The first link of every finger and thumb on a two-handed robot: ten a robot, 30,000 a year, one design for both hands. The datum is the root axis, along y; the link runs toward -z.

Interfaces:
- Root: a servo shaft, Ø5 with a flat 2.1 mm from its centre, reaches from y = 0 to -3.2 with an M3 thread in its end and a Ø6 shoulder behind. The servo's head, radius 6.5, fills the +y side.
- Far joint: a 3 mm pin at z = -33. The next link's eye, radius 6.5, turns on the +y side from y = 0.15.
- A strap on the -y face is held by a 2 mm press pin, 4.2 mm beyond the far axis and 48° off the link's line; which side depends on the hand.
- A second strap, from the servo's head to the next link, crosses the link's +y side from y = 8.4 to 9.4.
- Neighbouring fingers stand 18 mm apart.

Servo peak is 0.8 N m.

Thirty thousand small, shaped levers a year are die-casting work, in A380.

Since servo and next link both sit on +y, the link is a 4.5 mm plate on -y that carries both eyes. Between them an 8 mm block fills out the finger. It keeps 7.3 mm from each axis, so eyes of 6.5 mm radius turn past it, and it is cored to save metal and cast evenly.

The D-shaped seat for the shaft is cast in. It is only 3.4 mm long, so at 0.8 N m the flat alone would be pressed too hard; the M3 screw clamps the link on the shaft's shoulder and shares the torque, which has to be tested. A well sinks the pin's head, so that the strap on -y can pass; another lets the screw's head down to 0.2 mm from the end of the short shaft.

The pivot hole is drilled to 3.1 mm. Two strap holes of 1.95 mm, one each side, let one piece serve either hand.

The part in CadQuery (millimetres):

```python
"""Finger."""

import math
import cadquery as cq

DRILL_POINT = math.tan(math.radians(20))  # 140 degree drills

length, r = 33, 6.5
thin, thick = 4.5, 8
clear = 7.3
sunk, well = 1.1, 6.6
pin, head = 3, 4.6
shaft, flat = 5, 2.1
crank, angle, strap_pin = 4.2, 48, 2

middle = -length / 2
block = length - 2 * clear

# A plate that carries the eyes, and a cored block between them.
plate = (
    cq.Workplane("XZ", origin=(0, 0, middle))
    .slot2D(length + 2 * r, 2 * r, 90)
    .extrude(thin, taper=1)
    .faces("<Y").edges().fillet(1.1)
)
bulk = (
    cq.Workplane("ZX", origin=(0, 0, middle))
    .placeSketch(cq.Sketch().rect(block, 2 * r).vertices().fillet(2.4))
    .extrude(thick, taper=1)
    .faces(">Y").edges().fillet(1.8)
)
hollow = (
    cq.Workplane("XZ", origin=(0, thick + 0.5, middle))
    .placeSketch(cq.Sketch().rect(2 * (r - 2.8), block - 4.8).vertices().fillet(1.4))
    .extrude(thick + 0.2, taper=3)
)
body = plate.union(bulk).cut(hollow)

for z, d in ((0, well), (-length, head + 0.4)):
    body = body.cut(
        cq.Workplane("XZ", origin=(0, sunk - thin, z))
        .circle(d / 2)
        .extrude(sunk + 0.5, taper=-3)
    )

seat = (
    cq.Workplane("XZ")
    .circle(shaft / 2)
    .extrude(thin + 1, taper=-0.6)
    .intersect(
        cq.Workplane("XZ", origin=(0, 0, (flat - shaft) / 2))
        .rect(2 * shaft, shaft + flat)
        .extrude(thin + 1, taper=-0.6)
    )
)
body = body.cut(seat)

pivot = (
    cq.Workplane("XZ", origin=(0, 0, -length))
    .circle((pin + 0.1) / 2)
    .extrude(thin + 1, both=True)
)
body = body.cut(pivot)

# Both sides have the hole, so that a piece serves either hand.
hole_r = (strap_pin - 0.05) / 2
floor = 3 - thin  # depth at full diameter
drill = (
    cq.Workplane("XY")
    .polyline([
        (0, -thin - 1),
        (hole_r, -thin - 1),
        (hole_r, floor),
        (0, floor + hole_r * DRILL_POINT),
    ])
    .close()
    .revolve(360, (0, 0), (0, 1))
)
for side in (1, -1):
    x = side * crank * math.sin(math.radians(angle))
    z = -length - crank * math.cos(math.radians(angle))
    body = body.cut(drill.translate((x, 0, z)))

result = body
```
